- The part of a toy antenna that a child tilts; it must stay at any angle.
- It hangs on a fixed plastic axle, 1.5 mm across, in a slot 1.75 mm wide. The axle's centre is 3.0 mm above the roof.
- Under the axle a stud reaches 1.75 mm above the roof. The lever must clear it at every angle.
- The slot's ends stop a 1.6 mm rod at 70° to each side of upright. Below these stops the slot leaves room of 2.4 mm radius round the axle's centre.
- The antenna's tip may be up to 27 mm above the roof, and it must be blunt.
- Forced past a stop, the base tips off the roof at about 10 N mm about the edge of its foot, 3.45 mm from its axis; the lever must survive that.
- Fitted by hand without tools, two a toy, 100,000 a year.

Friction has to come from the lever itself, because the axle is fixed and squeezing the slot's cheeks would spread them. The foot is therefore a clip. Its seat is 1.42 mm, so the jaws press on the 1.5 mm axle at every angle. The mouth is 1.26 mm and flared, and a slit above the seat lets the jaws open as it snaps on. I estimate at least 0.6 N mm of friction. The lever weighs 0.06 g, centred 8.3 mm from the axle, so it needs at most 0.005 N mm, under a hundredth of that.

Acetal suits a snap that strains by about 2% and then slides. It may relax over the years, so the grip needs an ageing test.

The foot is 1.65 mm thick and runs free in the slot. Below the axle it shrinks to a 1.1 mm radius (`HUB_R`), with flats that lie over the stud at full tilt. Off the axle that is 0.15 mm clear, but the axle pushes each jaw out by (1.5 - 1.42) / 2 = 0.04 mm, which leaves 0.11 mm. A 1.2 mm radius would leave only 0.01 mm, which the scatter of moulding can use up, so the lever could rub on the stud. The smaller radius thins the jaws beside the seat from 0.49 to 0.39 mm. The friction falls at worst to (0.39 / 0.49)³ = 0.5 of the 1.2 N mm that I estimate for the thicker jaws, so to 0.6 N mm, still over a hundred times what the lever needs. The snap softens likewise, from about 4 N to 2 N at worst.

The 1.6 mm rod ends in a 3.2 mm ball, 13.3 mm from the axle. At full tilt a push on the ball has an arm of 11.1 mm about the base's edge, so 10 / 11.1 = 0.9 N tips the base off. The rod then sees 0.9 × 11 / 0.40 = 25 MPa, well under yield. The mould parts along the rod, so the clip draws freely.

The part in build123d (millimetres):

```python
"""Antenna lever. Origin on the pivot. The foot runs free between the cheeks. Its two jaws snap over the axle with 2 to 4 N, at 2% of strain, and then hold the lever
with at least 0.6 N mm of friction. Forced past its stop, it tips the dome off its stud before the rod yields."""

from math import acos, cos, degrees, radians, sin
from build123d import *

LEVER_L, ROD_D, BALL_D, FOOT_R, FOOT_T, TILT = 13.3, 1.6, 3.2, 2.3, 1.65, 70
AXLE_D, HUB_R, CLIP_SEAT, CLIP_MOUTH, CLIP_SLIT = 1.5, 1.1, 1.42, 1.26, (1.1, 1.6)  # the foot is a clip on an axle across the slot; its hub clears the stud with the jaws spread

flank = acos(HUB_R / FOOT_R)
spread = 180 - TILT - degrees(flank)  # the flanks lie flat over the stud at full tilt
polar = lambda r, angle: (r * sin(radians(angle)), r * cos(radians(angle)))
slit_w, slit_top = CLIP_SLIT
with BuildPart() as part:
    with BuildSketch(Plane.XZ):
        with BuildLine():
            ThreePointArc(polar(FOOT_R, -spread), (0, FOOT_R), polar(FOOT_R, spread))
            ThreePointArc(polar(HUB_R, TILT - 180), (0, -HUB_R), polar(HUB_R, 180 - TILT))
            for side in (-1, 1):
                Line(polar(FOOT_R, side * spread), polar(HUB_R, side * (180 - TILT)))
        make_face()
        # seat, slit and flared mouth of the clip
        Circle(CLIP_SEAT / 2, mode=Mode.SUBTRACT)
        SlotCenterToCenter(2 * slit_top - slit_w, slit_w, rotation=90, mode=Mode.SUBTRACT)
        Polygon((-CLIP_MOUTH / 2, 0), (-CLIP_MOUTH / 2, -AXLE_D / 3), (-HUB_R * 3 / 4, -HUB_R), (HUB_R * 3 / 4, -HUB_R), (CLIP_MOUTH / 2, -AXLE_D / 3), (CLIP_MOUTH / 2, 0), align=None, mode=Mode.SUBTRACT)
    extrude(amount=FOOT_T / 2, both=True)
    with BuildSketch(Plane.XZ):
        with Locations((0, LEVER_L)):
            Circle(BALL_D / 2)
        with Locations((0, slit_top + 0.2)):
            Rectangle(ROD_D, LEVER_L - slit_top, align=(Align.CENTER, Align.MIN))
        split(bisect_by=Plane.YZ)
    revolve(axis=Axis.Z)

result = part.part
```
